Two 5 mm side plates, standing on separate feet, hold the tilting cradle of a welding positioner between them, and a pair of these bars keeps the plates parallel with their inner faces 396 mm apart. The bars lie 123 mm apart, each between 9 mm holes in the plates, 276 mm below the tilt axis and 57 mm above the feet, and must stay clear of a tilting motor, which sweeps up to 185 mm from that axis. We need 600 a year for dry workshops with spatter and grinding dust; with the table upright, the tilt drive pushes on one plate with 1.6 kN, 44 mm inside the bearing that takes it back, which twists that plate.

The bar's length does the work, since it sets the distance between the plates. It is bright S235 round bar, faced to 396 mm on a lathe, so that both ends are square and pull the plates parallel.

Strength hardly counts: the twist of 1.6 kN x 44 mm = 70 N m puts up to about 70 / 0.123 = 0.57 kN into each bar, or 2 MPa. The 20 mm diameter comes from the ends. It leaves a ring of contact 5.5 mm wide round each 9 mm hole, and 6 mm of steel round an M8 thread. 

Each end is tapped M8, 20 mm deep. A 20 mm screw through the 5 mm plate uses 15 mm of that and cannot bottom before it clamps.

CAD program (OpenSCAD, mm):

```openscad
// Tie bar.

$fn = 96;

PITCH = 1.25;  // ISO coarse thread, M8
HALF_SPAN = 198;
TIE_D = 20;
TIE_THREAD = 20;
eps = 0.01;

// Blind hole, down from z = 0.
module hole(d, depth) {
    translate([0, 0, -depth])
        cylinder(d = d, h = depth + eps);
}

// Blind thread, drilled three pitches deeper.
module tapped(m, pitch, depth) {
    hole(m, depth);
    hole(m - pitch, depth + 3 * pitch);
}

difference() {
    cylinder(d = TIE_D, h = 2 * HALF_SPAN, center = true);
    for (end = [0, 1])
        mirror([0, 0, end])
            translate([0, 0, HALF_SPAN])
                tapped(8, PITCH, TIE_THREAD);
}
```
